- Clamp bands on an ocean float are held by screws that end inside a soft polyethylene block. This piece gives each screw its thread.
- Datum: the screw's axis, 5 mm under the block's flat outer face. The block is open to machining from that face, and its curved inner wall lies at least 9 mm from the axis on the other side.
- Screw: 6 mm shoulder, then an M5 thread 9.5 mm long. The shoulder must stop on metal, 27 mm inside the block's end, so that the plastic doesn't set the clamp's length.
- Pull: about 500 N, lasting for years. Keep the pressure on the polyethylene near 3 MPa.
- The fitter sees only the outer face and has to line the thread up with the screw.
- Sea water throughout.
- 8 a float, 192 a year.

A thread cut in polyethylene would creep out under a lasting 500 N. A steel barrel lying across the screw spreads the pull instead. It measures 19.9 mm across and 9.5 mm long, for a 20 mm hole sunk from the outer face. Less the screw's 6.2 mm hole, it bears on about 160 mm², so the pressure is 500 / 160 = 3.1 MPa. The length just fits the 5 mm between screw axis and face.

It is turned and parted from 316 bar, which suits both sea water and the stainless screw. On the mill it gets a flat spot face, 6.5 mm wide and 1 mm deep, on which the shoulder stops metal to metal. The M5 thread behind it runs 2 mm deeper than the screw needs.

A slot across one end, 2 mm wide and 1 mm deep, lies parallel to the thread. It shows the fitter the thread's line and takes a screwdriver to turn the dowel. It doesn't show on which side the thread is open: if the screw finds no thread, the dowel needs half a turn.

The model, in build123d:

```python
"""Cross dowel."""

import math
from collections import namedtuple
from functools import cache
from build123d import *

FIT = 0.1                                                               # the dowel's play in its hole
DOWEL_D, DOWEL_L, DOWEL_SEAT, DOWEL_SLOT = 20, 9.5, 1, (2, 1)           # cross dowels take the band screws, and press the polyethylene block with 3 MPa
SHOULDER_D = 6
SHOULDER_STUD = 9.5
ON_FLOOR = (Align.CENTER, Align.CENTER, Align.MIN)
COARSE = {3: 0.5, 4: 0.7, 5: 0.8, 6: 1, 8: 1.25}
Drilling = namedtuple("Drilling", "at way cuts")
Cut = namedtuple("Cut", "tool d depth pitch angle start", defaults=(0, 0, 0, 0))


def polar(r, az):
    return r * math.cos(math.radians(az)), r * math.sin(math.radians(az))


def flat(d, depth):
    return [Cut("flat", d, depth)]


def tapped(d, depth, pitch=None, drilled=None):
    pitch = pitch or COARSE[d]
    return [Cut("drill", round((d - pitch) * 20) / 20, drilled or depth + 3 * pitch), Cut("tap", d, depth, pitch)]


def radial(d, z, angles, cuts):
    return [Drilling((*polar(d / 2, az), z), (*polar(-1, az), 0), cuts) for az in angles]


def drill(holes):
    """Sinks the holes into the piece that is being built; a twist drill leaves its 118 degree point."""
    for hole in holes:
        for tool, d, depth, _, angle, start in hole.cuts:
            end = d - 2 * depth * math.tan(math.radians(angle))
            tip = depth + {"drill": 0.3, "sink": 0.5, "cone": 0.5}.get(tool, 0) * end
            corners = [(0, 0), (d, 0), *([(end, depth)] if depth else []), (0, tip)]
            cutter = Solid.revolve(Face(Wire.make_polygon([(across / 2, 0, start + z) for across, z in corners])), 360, Axis.Z)
            add(Plane(hole.at, z_dir=hole.way).location * cutter, mode=Mode.SUBTRACT)


def brick(size, at=(0, 0, 0), mode=Mode.ADD):
    with Locations(at):
        Box(*size, align=ON_FLOOR, mode=mode)


DOWEL_HOLE = radial(DOWEL_D, 0, [0], tapped(5, DOWEL_SEAT + SHOULDER_STUD + 2) + flat(SHOULDER_D + 0.5, DOWEL_SEAT))


@cache
def make_cross_dowel():
    """The band screw comes from +X and its shoulder lands in the spot face; the slot shows the thread's line."""
    width, depth = DOWEL_SLOT
    with BuildPart() as dowel:
        Cylinder((DOWEL_D - FIT) / 2, DOWEL_L)
        chamfer(dowel.edges().filter_by(GeomType.CIRCLE), 0.3)
        brick((DOWEL_D, width, depth), (0, 0, DOWEL_L / 2 - depth), Mode.SUBTRACT)
        drill(DOWEL_HOLE)
    return dowel.part


result = make_cross_dowel()
```
